- Mounts an emergency stop button in the underside of a drone's nose, where a hand finds it from ahead.
- Datum: x from the centreline, y aft from the wing's leading edge, z up from the tail's ground pads.
- Button axis: vertical, x 0, y −425, head down. Head 30 diameter, its face 27 below the panel; thread 16; collar 20; nut 20. It needs 34 above the panel, and room ends at z 160.
- The belly there lies at about z 85 and rises toward the nose. The 1.2 mm skin is cut to suit and bonded round the well.
- The button should not stand out into the airstream.
- Nose bulkhead: front face at y −385. Free for bonding within x ±50 between a slot that ends at z 105 and a window that starts at z 134; also on both sides of the slot, which is 24 wide, out to x ±24 and down to z 80.
- Pushed by hand, hard; rain and dirt from below.
- 150 a year, easy to spot.

The piece must end flush with a doubly curved chin, which powder printing in PA12 gives without a tool. It is dyed yellow so that the red button stands out.

It is a cup, open downward, with 2 mm walls. The panel's lower face lies at z 114, so the button's face comes to z 87, about level with the belly, and its contacts end at z 148. The cup is 60 mm wide inside, which leaves 15 mm round the head for fingers to twist it free. A 16.3 mm hole takes the thread.

A hand's push must not rest on the thin skin alone. A shelf 40 mm wide runs back from the panel to a foot on the nose bulkhead. The foot spans z 109 to 130, between the slot and the window, and is bonded flat.

The shelf alone would be too weak for this: it is 2 mm thick, and a hard push of 200 N, 38 mm ahead of the foot, would bend it to 285 MPa, where PA12 breaks at 48, so most of the push would rest on the skin. The foot therefore has a leg on each side of the slot, which is 24 mm wide: x 14 to 24, down to z 80. A rib 3 mm thick runs forward from the middle of each leg to the cup's wall, and on over the panel, 7.5 mm clear of the button's nut. If the ribs ended at the cup, they would only pull on its thin wall.

At the foot the ribs are 50 mm high and see 3 MPa. Over the panel 16 mm of that is left, z 114 to 130, and they see 21 MPa at the cup's rear wall, 27 mm behind the button's axis. The legs also bring the pull on the glue at the foot's lower edge from 2.7 MPa down to 0.8.

CAD program (build123d, mm):

```python
"""Switch well. Flush with the chin; its foot is bonded to the nose bulkhead."""

import math
from collections import namedtuple
from functools import cache
from build123d import *

BOND = 0.1  # glue line
HULL = [(-510, 7, 153, 160, 167, 2), (-503, 24, 137, 160, 182, 2), (-485, 46, 117, 162, 203, 2.1), (-450, 75, 95, 168, 232, 2.2),
        (-390, 108, 73, 178, 268, 2.3), (-300, 138, 56, 190, 302, 2.3), (-200, 157, 48, 202, 325, 2.3), (-80, 166, 45, 212, 340, 2.3),
        (60, 169, 45, 217, 347, 2.3), (300, 168, 47, 220, 350, 2.3), (535, 160, 65, 227, 351, 2.3), (740, 142, 100, 242, 351, 2.3),
        (900, 123, 138, 261, 350, 2.3), (1110, 99, 198, 291, 348, 2.3), (1250, 81, 238, 305, 346, 2.2), (1400, 52, 266, 308, 343, 2.1),
        (1490, 33, 276, 309, 342, 2)]
NOSE_Y = HULL[0][0]
STERN_Y = HULL[-1][0]
Foil = namedtuple("Foil", "x le chord top low nose tail kink")  # leading edge, chord, heights of crest, flat face, nose and tail edge, end of the flat
BULKHEADS = (-385, -160, 418, 900, 1130)
STOP_AT, STOP_WELL, STOP_PANEL = (-425, 114), 60, 2
STOP_THREAD = (16, 9.5)
STOP_LEG, STOP_RIB = (14, 24, 80), 3  # the foot's legs, beside the bulkhead's slot: inner and outer x, lower end; thickness of their ribs


def block(x0, x1, y0, y1, z0, z1):
    return Solid.make_box(x1 - x0, y1 - y0, z1 - z0, Plane((x0, y0, z0)))


def rod(d, start, end):
    way = Vector(end) - Vector(start)
    return Solid.make_cylinder(d / 2, way.length, Plane(start, z_dir=way))


def between(a, b, x):
    """The row at x on the straight line from row a to row b."""
    f = (x - a[0]) / (b[0] - a[0])
    row = [u + (v - u) * f for u, v in zip(a, b)]
    return Foil(*row) if isinstance(a, Foil) else row


def faired(rows, count):
    """Rows at even steps on fair curves through the given ones, which never overshoot them."""
    steps = [math.hypot(b[0] - a[0], b[1] - a[1]) for a, b in zip(rows, rows[1:])]
    rates = [[(v - u) / h for u, v in zip(a, b)] for a, b, h in zip(rows, rows[1:], steps)]
    slopes = [rates[0], *([2 * p * q / (p + q) if p * q > 0 else 0 for p, q in zip(a, b)] for a, b in zip(rates, rates[1:])), rates[-1]]
    out = []
    for i in range(count):
        s, k = i * sum(steps) / (count - 1), 0
        while k < len(steps) - 1 and s > steps[k]:
            s, k = s - steps[k], k + 1
        t, h = s / steps[k], steps[k]
        row = [(1 + 2 * t) * (1 - t) ** 2 * a + t * (1 - t) ** 2 * h * p + t * t * (3 - 2 * t) * b + t * t * (t - 1) * h * q
               for a, b, p, q in zip(rows[k], rows[k + 1], slopes[k], slopes[k + 1])]
        out.append(Foil(*row) if isinstance(rows[0], Foil) else row)
    return out


@cache
def finely(rows):
    return faired(rows, 300)


def row_at(rows, x):
    fine = finely(tuple(rows))
    return next(between(a, b, x) for a, b in zip(fine, fine[1:]) if b[0] >= x - 1e-6)


def hull_point(row, angle):
    y, half, belly, widest, deck, full = row
    c, s = math.cos(math.radians(angle)), math.sin(math.radians(angle))
    r = (abs(c) ** full + abs(s) ** full) ** (-1 / full)
    return Vector(half * r * c, y, widest + (deck - widest if s > 0 else widest - belly) * r * s)


def hull_loft(rows):
    rings = [Edge.make_spline([hull_point(row, 180 + 15 * k) for k in range(24)], periodic=True, parameters=list(range(25))) for row in rows]
    return Solid.make_loft([Wire([ring]) for ring in rings])


def inset(y, wall):
    """The hull's row at y, a wall further in."""
    ahead, row, behind = (row_at(HULL, min(max(v, NOSE_Y), STERN_Y)) for v in (y - 2, y, y + 2))
    half, keel, deck = (wall * math.hypot(1, (behind[i] - ahead[i]) / (behind[0] - ahead[0])) for i in (1, 2, 4))
    return (y, row[1] - half, row[2] + keel, row[3], row[4] - deck, row[5])


@cache
def hull(wall=0.0):
    """With a wall: the room inside, which is open at both ends."""
    stations = [row[0] for row in faired(HULL, 72)]
    past = BOND * bool(wall)
    return hull_loft([inset(y, wall) for y in (stations[0] - past, *stations[1:-1], stations[-1] + past)])


y, z = STOP_AT
with BuildPart() as well:
    add(hull() & rod(STOP_WELL + 2 * STOP_PANEL, (0, y, 40), (0, y, z + STOP_PANEL)))
    add([block(-20, 20, y, BULKHEADS[0], z, z + STOP_PANEL), block(-20, 20, BULKHEADS[0] - STOP_PANEL, BULKHEADS[0], z - 5, z + 16)])
    for s in (1, -1):  # the ribs lead a hand's push from the panel to the legs; the well's bore, cut below, clears them out of the cup
        inner, outer, low = STOP_LEG
        middle = s * (inner + outer) / 2
        add([block(*sorted((s * inner, s * outer)), BULKHEADS[0] - STOP_PANEL, BULKHEADS[0], low, z + 16),
             block(middle - STOP_RIB / 2, middle + STOP_RIB / 2, y - 20, BULKHEADS[0], low, z + 16)])
    add([rod(STOP_WELL, (0, y, 30), (0, y, z)), rod(STOP_THREAD[0] + 0.3, (0, y, 30), (0, y, z + 5))], mode=Mode.SUBTRACT)

result = well.part
```
